This is the large turning tray of a lazy susan, in the English taste of 1850. Guests push its rim with a finger. Heights are from the seat on its hub.

- The hub's flange, 78 mm across, bears from below at 0. Its sleeve, 27.6 mm across, rises through the tray to 23 mm. Four 4 mm wood screws on a 62 mm circle enter 12.5 mm.
- A fixed pedestal, 110 mm across, ends 1.5 mm below the seat.
- A fixed column stands over the centre. Its base is 64 mm across with its underside at 16.8 mm, and it is hollow to 46 mm across. A washer closes the hollow at 23.4 mm.
- Size: 400 to 500 mm across.
- Load: 5 kg spread, or 3 kg placed 200 mm out.
- A 250 ml spill must stay out of the centre.
- Heated rooms, damp cloth.
- 60 a year.

I join quartersawn mahogany boards, which stay flatter than plain-sawn ones, and rout them from both sides. The tray is fixed only at the hub, so it can swell freely.

The floor is 16 mm thick out to 280 mm across, then tapers underneath to 9.5 mm. If a strip as wide as the flange took the 3 kg dish, it would see 1.5 MPa. At 9.5 mm it would see 4.1 MPa, too near the wood's strength across the grain. The 13 mm pilots leave 3 mm under the floor, and the floor runs 0.8 mm below the column.

The rim rises 6.5 mm. A curb 42 mm across is left standing to the same height round the 28 mm hole, inside the column's hollow. A 250 ml spill is under 2 mm deep, so it stays outside.

Eight groups of scallops and ogees make the outline, about 453 mm across the points. Their hollows, some 5 mm deep, give a finger its grip.

CAD program (FreeCAD, mm):

```python
"""Lower tray. Height 0 in this program lies 6.5 mm above the seat on the hub."""

import math
import FreeCAD as App
import Part
from FreeCAD import Vector

SLEEVE_D = 28
SCREW_PILOT = 2.8
BUSH_SCREWS, BUSH_RING, BUSH_PILOT = 4, 31, 13
GROUPS = 8
GROUP = 360 / GROUPS
LOWER_R, LOWER_H, LOWER_FLOOR = 226, 16, 9.5
CREST_AT, CREST_R, HOLLOW_R, SCALLOP_R, HOLLOW_IN = 5, 40, 45, 42, 5
CREST_MID, HOLLOW_MID = LOWER_R - CREST_R, LOWER_R - HOLLOW_IN + HOLLOW_R  # their centres; the two arcs touch and make an ogee
HOLLOW_AT = CREST_AT + math.degrees(math.acos((CREST_MID**2 + HOLLOW_MID**2 - (CREST_R + HOLLOW_R) ** 2) / (2 * CREST_MID * HOLLOW_MID)))
LOWER_LOBES = [(CREST_AT, LOWER_R, CREST_R), (HOLLOW_AT, LOWER_R - HOLLOW_IN, -HOLLOW_R), (GROUP / 2, LOWER_R - HOLLOW_IN, -SCALLOP_R),
               (GROUP - HOLLOW_AT, LOWER_R - HOLLOW_IN, -HOLLOW_R), (GROUP - CREST_AT, LOWER_R, CREST_R)]
LIP = 2
LOWER_OUTSIDE = [(-17, 0), (0, LOWER_H - LIP, 18), (-LIP, LOWER_H, LIP)]
LOWER_INSIDE = [(-13, LOWER_FLOOR), (-4.5, LOWER_H, 9)]
HUB_R, HUB_H, HUB_TAPER = 140, 6.5, 40  # the floor is thicker underneath, where a hand on the rim bends it most
CURB_D = 42  # as high as the rim, inside the plinth: it keeps spills out of the bearing
STATIONS = 7  # in even steps along an arc


def polar(r, angle):
    return Vector(r * math.cos(math.radians(angle)), r * math.sin(math.radians(angle)), 0)


def rim(lobes, out):
    """A tray's outline, moved outward by out: (start, middle, end) of each arc."""
    circles = [(polar(reach - r, angle + k * GROUP), r + out) for k in range(GROUPS) for angle, reach, r in lobes]
    corners = []
    for (a, ra), (b, rb) in zip(circles[-1:] + circles, circles):
        gap, way = (b - a).Length, (b - a).normalize()
        along = (ra**2 - rb**2 + gap**2) / (2 * gap)
        aside = Vector(-way.y, way.x, 0) * math.sqrt(max(round(ra**2 - along**2, 6), 0))
        corners.append(min(a + way * along + aside, a + way * along - aside, key=lambda p: abs(p.Length - lobes[0][1] - out)))
    return [(p, c + ((p + q) * 0.5 - c).normalize() * abs(r), q) for (c, r), p, q in zip(circles, corners, corners[1:] + corners)]


def section(lobes, out, z):
    """The closed outline at height z."""
    up = Vector(0, 0, z)
    return Part.Wire([Part.Arc(start + up, middle + up, end + up).toShape() for start, middle, end in rim(lobes, out)])


def lobed(lobes, rows):
    """The body whose side has the profile of the rows all along the lobes."""
    body = None
    for a, (r, z, bend) in zip(rows, rows[1:]):
        start, end = Vector(a[0], a[1], 0), Vector(r, z, 0)
        chord = end - start
        sag = bend - math.sqrt(bend**2 - (chord.Length / 2) ** 2)
        middle = (start + end) * 0.5 + Vector(chord.y, -chord.x, 0).normalize() * sag
        side = Part.Arc(start, middle, end).toShape()
        sections = [section(lobes, p.x, p.y) for p in side.discretize(STATIONS)]
        layer = Part.makeLoft(sections, True, False, False, 8)
        body = layer if body is None else body.fuse(layer)
    return body


underside = Vector(0, 0, -HUB_H)
hub = Part.makeCone(HUB_R, HUB_R + HUB_TAPER, HUB_H, underside)
curb = Part.makeCylinder(CURB_D / 2, LOWER_H)
bore = Part.makeCylinder(SLEEVE_D / 2, HUB_H + LOWER_H, underside)
pilots = [
    Part.makeCylinder(SCREW_PILOT / 2, BUSH_PILOT, underside + polar(BUSH_RING, k * 360 / BUSH_SCREWS))
    for k in range(BUSH_SCREWS)
]

result = (
    lobed(LOWER_LOBES, LOWER_OUTSIDE)
    .fuse(hub)
    .cut(lobed(LOWER_LOBES, LOWER_INSIDE))
    .fuse(curb)
    .cut([bore, *pilots])
    .removeSplitter()
)
Part.show(result)
```
